A quadcopter's battery is a closed pack that the owner slides in from the tail and pulls out by hand. This is its lower part. 100,000 a year.

Datum: x from the craft's centreline, y aft, z up from the front soles; mm.
- Bay: 37.2 wide, rails at z = 21.6, roof at 36.6, front stop at y = −17. The craft's tail is at y = 57.
- The sill has a notch 2.4 wide at x = −8, 1.4 below z = 21.6. An upturned pack must not enter.
- Pouch cell 34 x 50 x 10, centred at y = 28.4; it may swell by a tenth.
- Two boards, 17.4 long and 0.8 thick, centred at y = −7, undersides z = 29.9: x −16.7 to 5.4 and 5.8 to 16.7. Their sockets face forward: 11 wide at x = −0.4, 8.9 wide at x = 11.25.
- A lid closes it at z = 35.4. The lid's latch tongue, 20 wide and 1.4 thick, runs aft from y = 41 and is pressed down up to 2.5 at its end. It must never press the cell.

The pouch has no strength of its own, so the case must keep everything off it. I mould an open ABS tray with 1.1 mm walls, 36.8 mm wide, which leaves 0.2 mm a side in the bay.

Two cross walls, 1.3 mm thick, hold the cell lengthwise with 0.25 mm at each end. The front one parts it from the boards. The rear one rises to about z = 33.7, just under the pressed latch, and stops the tongue before it reaches a swollen cell. Short ledges carry the boards at z = 29.9.

Notches in the front wall set both sockets sideways, and one in the back wall gives the latch its travel. All are open at the rim, so the core forms them without slides.

The tail runs on to y = 65.5, about 8 mm out of the craft, and narrows to 27 mm. Ribs beneath give the fingers a hold. A key 1.2 mm wide and 1.1 high under the front end passes the sill's notch; turned over, it meets the bay's mouth.

The part in FreeCAD (millimetres):

```python
"""Battery case."""

import FreeCAD as App
import Part
from FreeCAD import Vector
from math import cos, radians, tan

WALL, THIN, DRAFT, BORE_DRAFT, SHUT_DRAFT = 1.1, 1.0, 1.0, 0.6, 3.0  # walls and drafts
BOARD_T = 0.8
PACK_HALF_W = 18.4
PACK_YS = (-17, 65.5)
PACK_ZS = (21.6, 36.4)
PACK_WALL = 1.1
PACK_TAPER = (58.5, 13.5)
PACK_KEY = (-8, 1.2, 10, 1.1)  # x, width, length, height: it passes a notch in the sill, and stops an upturned pack at the mouth
GRIP_W = 20
GRIP_RIBS = ((59.8, 0.4), (62, 0.4), (64.7, 1.5))
CELL_SIZE = (34, 50, 10)
CELL_Y = 28.4
CELL_PLAY = 0.25
CELL_Z, PACK_RIM, PACK_BULKHEAD = PACK_ZS[0] + PACK_WALL, PACK_ZS[1] - THIN, 1.3
PACK_BOARD_AT = (0, -7, 29.9)
PROTECTION_XS = (-16.7, 5.4)
CHARGER_XS = (5.8, 16.7)
BLADES_X = -0.4
BLADES_SOCKET = (11, 6, 4.1)
USB_X = sum(CHARGER_XS) / 2
USB_SIZE = (8.9, 7, 3.2)
LATCH_ROOT = 41
LATCH_W = 20
LATCH_T = 1.4
LATCH_SLIT = 1.0
LATCH_DEG = 5.3
LATCH_TRAVEL = 2.5


def outline(corners, z, inset=0.0):
    """A flat wire at height z through counterclockwise, convex corners (x, y, radius), drawn in by inset."""
    spots = [Vector(x, y, z) for x, y, r in corners]
    radii = [r - inset if r else 0 for x, y, r in corners]
    bends = []
    for before, spot, after, r in zip(spots[-1:] + spots, spots, spots[1:] + spots[:1], radii):
        u, v = (spot - before).normalize(), (after - spot).normalize()
        half = u.getAngle(v) / 2
        inward = Vector(-u.y - v.y, u.x + v.x, 0).normalize()
        spot = spot + inward * (inset / cos(half))
        bends.append((spot - u * (r * tan(half)), spot + inward * (r * (1 / cos(half) - 1)), spot + v * (r * tan(half)), r))
    edges = []
    for (start, middle, end, r), following in zip(bends, bends[1:] + bends[:1]):
        if r:
            edges.append(Part.Arc(start, middle, end).toShape())
        edges.append(Part.LineSegment(end, following[0]).toShape())
    return Part.Wire(edges)


def flipped(corners):
    return [(-x, y, r) for x, y, r in corners]


def both_sides(half):
    """The whole outline from its left half."""
    return half + flipped(half)[::-1]


def pairs(x, y):
    return [(x, y), (-x, y)]


def oblong(x, y, wide, long, r=0.0):
    return [(x + i * wide / 2, y + j * long / 2, r) for i, j in ((1, -1), (1, 1), (-1, 1), (-1, -1))]


def prism(corners, z0, z1, draft=DRAFT, inset=0.0):
    """A drafted block: its outline stands at z0, and it narrows toward z1."""
    narrowed = inset + abs(z1 - z0) * tan(radians(draft))
    return Part.makeLoft([outline(corners, z0, inset), outline(corners, z1, narrowed)], True, True)


def pack_plan():
    """Its tail stands 8 out of the craft, to be pinched between thumb and finger."""
    return both_sides([(PACK_HALF_W, PACK_YS[0], 1.5), (PACK_HALF_W, PACK_TAPER[0], 2), (PACK_TAPER[1], PACK_YS[1], 2)])


def pack_notches():
    """Openings in the front wall, which set the two sockets sideways, and in the back wall for the latch."""
    low, rim = PACK_BOARD_AT[2] + BOARD_T, PACK_RIM
    spread = 2 * (rim + 0.1 - low) * tan(radians(SHUT_DRAFT)) + 0.1
    return [*[prism(oblong(x, PACK_YS[0] - 5, wide + spread, 13.2), rim + 0.1, low - 0.1, SHUT_DRAFT) for x, wide in ((BLADES_X, BLADES_SOCKET[0]), (USB_X, USB_SIZE[0]))],
            prism(oblong(0, PACK_YS[1] + 5, LATCH_W + 2 * LATCH_SLIT, 13.2), rim + 0.1, PACK_ZS[1] - LATCH_T - LATCH_TRAVEL, SHUT_DRAFT)]


low, rim = PACK_ZS[0], PACK_RIM
part = prism(pack_plan(), rim, low, BORE_DRAFT)
part = part.makeFillet(0.8, [e for e in part.Edges if e.CenterOfMass.z < low + 0.01])
part = part.cut(prism(pack_plan(), rim, CELL_Z, BORE_DRAFT, PACK_WALL))

added = []
for x, y in pairs(CHARGER_XS[1] - 0.3, -5.5) + pairs(CHARGER_XS[1] - 0.3, 5.5) + [((PROTECTION_XS[1] + CHARGER_XS[0]) / 2, y) for y in (-1.3, 6.7)]:  # ledges for the boards
    added.append(prism(oblong(x, PACK_BOARD_AT[1] + y, 3, THIN + 0.4), low + 0.5, PACK_BOARD_AT[2], BORE_DRAFT))
reach = CELL_SIZE[1] / 2 + CELL_PLAY + PACK_BULKHEAD / 2
pressed = PACK_ZS[1] - LATCH_T - (CELL_Y + reach + PACK_BULKHEAD / 2 - LATCH_ROOT) * tan(radians(LATCH_DEG))
for y, top in ((CELL_Y - reach, PACK_BOARD_AT[2] + BOARD_T + 0.5), (CELL_Y + reach, pressed - 0.05)):  # one wall parts the cell from the boards; the other keeps the latch off it
    added.append(prism(oblong(0, y, 2 * PACK_HALF_W - PACK_WALL, PACK_BULKHEAD), low + 0.5, top, BORE_DRAFT))
for y, high in GRIP_RIBS:
    added.append(prism(oblong(0, y, GRIP_W, WALL + 0.1, 0.3), low + 0.8, low - high))
x, wide, long, high = PACK_KEY
added.append(prism(oblong(x, PACK_YS[0] + 0.3 + long / 2, wide, long, 0.4), low + 0.8, low - high))
part = part.multiFuse(added).removeSplitter()

for notch in pack_notches():
    part = part.cut(notch)

result = part.removeSplitter()
Part.show(result)
```
